This door closes the button-cell bay in a toy's belly, and a child must not open it without a tool. Datum: the neck's axis, on the toy's centre line, at the height of the leg pivots; y rearward, z up.

The torso's recess has its face at z = -9.7, and the belly's skin is near z = -12.5. The recess is 14.9 mm wide from y = 11.4 to 33.7, with a lobe 6.6 mm wide that runs forward round the screw to y = 5.8. In the lobe a pocket 6.6 mm across goes 1.5 deeper, to z = -8.2; it ends flat at y = 11.8, which leaves a 1 mm wall in front of the cell bay. Three LR44 cells, 11.6 mm across, lie along y between 12.8 and 32.3 with their axis at z = -5.1, so they dip below the recess's face. Behind the recess, at y = 33.7, a slot 7.9 mm wide and 1.8 deep runs into the torso, with its floor at z = -10.95.

At y = 9.1 an M2 × 10 screw with a 4 mm head runs up into a nut whose underside is at z = -2.6. The screw stays with the door when undone: behind the door, a washer 4 mm across grips its thinner shank. Tightening it may load the door with about 580 N. The pull test is 67 N downward at y = 12.8. We need 200,000 a year.

A tongue at the rear and one screw in front hold the door, so it hooks in and swings shut. Of the 67 N pull the screw takes 67 × 21.4 / 25.1 = 57 N, and the tongue the rest. The tongue is 7.5 mm wide, 1.2 thick and reaches 1.2 into the slot.

The tightening load is far larger. A boss 6 mm across on the inner face makes the screw's seat 2.5 mm thick. Round a 4 mm head that is 31 mm² in shear, or about 18 MPa from 580 N. But under the head only 8.4 mm² bears, so 580 N presses with 69 MPa, more than ABS's yield of about 45, and dents the seat. The pull alone gives 7 MPa there. So the door as drawn doesn't withstand the tightening. A driver set to 0.1 N·m, which gives about 250 N and 30 MPa, spares the seat only in the factory; a user who drives the screw harder can still dent it. Put a steel washer 5 mm across and 0.3 thick under the head, and make the well 5.2 mm wide and 0.3 deeper. Then 15.5 mm² bears, and 580 N presses with 37 MPa; the seat, now 2.2 mm thick, has 35 mm² in shear round the washer, or 17 MPa. The boss is flat on the side toward the bay, to leave room for the torso's wall in front of the cells. The head sinks into a 4.4 mm well.

A trough of 11.64 mm diameter cradles the cells and leaves about 1.6 mm under them. The outside follows the belly. It is injection moulded in ABS like the body around it, so colour and gloss match.

CAD program (CadQuery, mm):

```python
"""Cell door."""

import math
import cadquery as cq

DRAFT = 0.5
CLEAR_D = 2.3
WELL_D = 4.3
SEAT = 1.0
TORSO_HALF = 14.1
CHEST_Y = -7.5
WAIST_Z = 1
BACK_Z = 9.5
BELLY_Z = -12.6
CORNER = 11
RUMP_Y = 45
CELL_D, CELL_H, CELLS, CELL_Z = 11.6, 5.4, 3, -5.1
BAY_Y = 12.8
BAY_W = 12.1
DOOR_Z = -9.7
DOOR_LAP = 1.3
TONGUE_W, TONGUE_L, TONGUE_T = 7.5, 1.3, 1.2
TONGUE_Z = DOOR_Z - TONGUE_T
DOOR_LOBE_D = 6.4
DOOR_BOSS_D, DOOR_BOSS_H, DOOR_BOSS_END = 6, 1.5, BAY_Y - 1.1
CONTACT_T = 0.3
PIP_H = 0.5
SPRING_FITTED = 2.2
BAY_L = 2 * CONTACT_T + PIP_H + CELLS * CELL_H + SPRING_FITTED
DOOR_SCREW_Y, DOOR_HINGE_Y = BAY_Y - 3.7, BAY_Y + BAY_L + DOOR_LAP


def sin(angle):
    return math.sin(math.radians(angle))


def cos(angle):
    return math.cos(math.radians(angle))


def full(s, n):
    """The superellipse of exponent n: 2 is round, more is fuller."""
    return (1 - abs(s) ** n) ** (1 / n)


def on_unit(angle, n):
    size = (abs(cos(angle)) ** n + abs(sin(angle)) ** n) ** (1 / n)
    return cos(angle) / size, sin(angle) / size


def plan(z, half, y0, y1, front, rear, steps=8):
    """A level section of the torso: straight flanks between two full ends."""
    units, flank = [on_unit(a, 2.5) for a in range(0, 91, 18)], y1 - rear - y0 - front
    side = (
        [(half * c, y0 + front * (1 - s)) for c, s in units[::-1]]
        + [(half, y0 + front + flank * k / steps) for k in range(1, steps)]
        + [(half * c, y1 - rear * (1 - s)) for c, s in units]
    )
    points = [cq.Vector(x, y, z) for x, y in side[::-1] + [(-x, y) for x, y in side[1:-1]]]
    edge = cq.Edge.makeSpline(points[::-1], periodic=True, parameters=list(range(len(points) + 1)))
    return cq.Wire.assembleEdges([edge])


def trunk():
    """The whole torso, from belly to back."""
    sections = []
    for a in (*range(-77, 0, 7), *range(0, 41, 10), *range(47, 76, 7)):
        high, n, chest, rump = (BACK_Z - WAIST_Z, 3.3, (7, 3.3), (11, 2.8)) if a > 0 else (WAIST_Z - BELLY_Z, 2.7, (12.5, 2.3), (7.5, 2.7))
        c, s = on_unit(a, n)
        front, rear = (length * (1 - full(s, m)) for length, m in (chest, rump))
        sections.append(plan(WAIST_Z + high * s, TORSO_HALF * c, CHEST_Y + front, RUMP_Y - rear, CORNER * c, CORNER * c))
    return cq.Workplane(obj=cq.Solid.makeLoft(sections))


def door_outline():
    """The door's plate, with the lobe for its screw, deep enough to reach through the belly."""
    plate = (
        cq.Workplane("XY", origin=(0, BAY_Y + BAY_L / 2, DOOR_Z))
        .rect(BAY_W + 2 * DOOR_LAP, BAY_L + 2 * DOOR_LAP)
        .extrude(-4)
        .edges("|Z")
        .fillet(1.5)
    )
    lobe = (
        cq.Workplane("XY", origin=(0, DOOR_SCREW_Y + 2, DOOR_Z))
        .slot2D(4 + DOOR_LOBE_D, DOOR_LOBE_D, 90)
        .extrude(-4)
    )
    return plate.union(lobe)


def door_boss(d, end):
    """The boss that carries the door's screw: round in front, and flat toward the bay."""
    return (
        cq.Workplane("XY", origin=(0, 0, DOOR_Z))
        .moveTo(-d / 2, end)
        .lineTo(-d / 2, DOOR_SCREW_Y)
        .threePointArc((0, DOOR_SCREW_Y - d / 2), (d / 2, DOOR_SCREW_Y))
        .lineTo(d / 2, end)
        .close()
        .extrude(DOOR_BOSS_H, taper=DRAFT)
    )


tongue = cq.Workplane("XY", origin=(0, DOOR_HINGE_Y - DOOR_LAP + 0.2, TONGUE_Z)).box(
    TONGUE_W, TONGUE_L + DOOR_LAP - 0.2, TONGUE_T, centered=(True, False, False)
)
cells = cq.Workplane("XZ", origin=(0, BAY_Y, CELL_Z)).circle((CELL_D + 0.04) / 2).extrude(-BAY_L)
seat = cq.Workplane("XY", origin=(0, DOOR_SCREW_Y, DOOR_Z - SEAT))

door = (
    door_outline()
    .intersect(trunk())
    .union(door_boss(DOOR_BOSS_D, DOOR_BOSS_END))
    .union(tongue)
    .cut(cells)
    .cut(seat.circle(CLEAR_D / 2).extrude(SEAT + DOOR_BOSS_H))
    .cut(seat.circle((WELL_D + 0.1) / 2).extrude(-3))
)

result = door
```
